Removable side panel of a water chiller; the cooling air enters through it. Two sit side by side on each long side. Datum for the front one: front of the case (y) and floor (z).

- The frame behind offers a land from y = 0 to 45 and a post from 405 to 475, shared with the next panel. Screw holes of 3.2 mm lie at y = 35 and 425, z = 148 and 784.
- Room: y = 0 to 440, z = 84 to 835, where a hood begins.
- Air: about 0.22 m³/s per panel, at no more than 4 m/s through the openings.
- Fingers must not pass through.
- It takes a snap-in handle, cut-out 90 × 18, and two finger pulls, cut-outs 16 × 40, near the top.
- Frequent removal for cleaning; 480 a year.

The panel only guides air and keeps hands out, so it is a flat blank of 1.2 mm steel DC01, 410 × 732 mm, without bends. It leaves 3 mm under the hood and 10 mm to the next panel.

Air enters through 150 slots of 58 × 9 mm, in five columns and thirty rows. Their open area is 0.076 m², so 0.22 m³/s passes at about 3 m/s. The 9 mm height keeps a 12 mm test finger out, and 9 mm bars remain between rows.

The columns span 346 mm and lie between the frame's land and the post, so no slot opens onto steel.

Four 4.8 mm holes pass the tapping screws into the frame. The handle's cut-out is in the middle near the top, with a finger pull's at each side, above the slots where the sheet is solid. One blank fits all four places.

The model, in build123d:

```python
"""Chiller side, seen from outside: x runs along the case, y up, and the inner face lies on z = 0.
The origin is the panel's middle; for the front one that is y = 230, z = 466 from the brief's datum."""

import math
from build123d import *

Z = Vector(0, 0, 1)
CUT = Mode.SUBTRACT
SIDES = (-1, 1)


def grid(us, vs):
    return [(u, v) for u in us for v in vs]


def corners(u, v, about=(0, 0)):
    return [(about[0] + i * u, about[1] + j * v) for i in SIDES for j in SIDES]


def row(middle, pitch, count):
    return [middle + pitch * (k - (count - 1) / 2) for k in range(count)]


def at_z(z, pattern):
    return [(x, y, z) for x, y in pattern]


TAPPING_CLEAR = 4.8
THIN = 1.2
LOW_DOOR = (540, 540)
TALL_DOOR = (370, 970)
DOOR_SCREWS_IN = (48, 10)
HANDLE_CUT, LATCH_CUT = (90, 18), (16, 40)
CHILLER_SIDE = (410, 732)


def seat(at, way=Z, x_dir=None):
    return Location(Plane(at, x_dir=x_dir, z_dir=way))


def level(z):
    return Plane.XY.offset(z)


def rounds(points, way, d, length, mode=Mode.ADD):
    with Locations(*(seat(p, way) for p in points)):
        Cylinder(d / 2, length, align=(Align.CENTER, Align.CENTER, Align.MIN), mode=mode)


def drill(points, way, d, depth):
    rounds(points, way, d, depth, CUT)


def pads(plane, centres, size, depth, radius=0, mode=Mode.ADD):
    """Rectangles or slots, extruded from a plane."""
    with BuildSketch(plane) as sketch:
        with Locations(*centres):
            if 2 * radius >= min(size):
                SlotOverall(max(size), min(size), rotation=90 * (size[1] > size[0]))
            elif radius:
                RectangleRounded(*size, radius)
            else:
                Rectangle(*size)
    extrude(sketch.sketch, abs(depth), dir=plane.z_dir * math.copysign(1, depth), mode=mode)


def windows(plane, centres, size, depth, radius=0):
    pads(plane, centres, size, depth, radius, CUT)


def door_screws(size, about=(0, 0)):
    """Holes 10 in from the upright edges and 48 from top and bottom; the two door sizes, not used here, swap these."""
    u, v = DOOR_SCREWS_IN if size in (LOW_DOOR, TALL_DOOR) else DOOR_SCREWS_IN[::-1]
    return corners(size[0] / 2 - u, size[1] / 2 - v, about)


SIDE_LATCHES, SIDE_HANDLE = [(-160, 326), (160, 326)], (0, 316)

with BuildPart() as side:
    pads(level(0), [(0, 0)], CHILLER_SIDE, THIN)
    windows(level(0), grid(row(0, 72, 5), row(-27, 18, 30)), (58, 9), THIN, 4.5)
    windows(level(0), [SIDE_HANDLE], HANDLE_CUT, THIN)
    windows(level(0), SIDE_LATCHES, LATCH_CUT, THIN)
    drill(at_z(0, door_screws(CHILLER_SIDE)), Z, TAPPING_CLEAR, THIN)

result = side.part
```
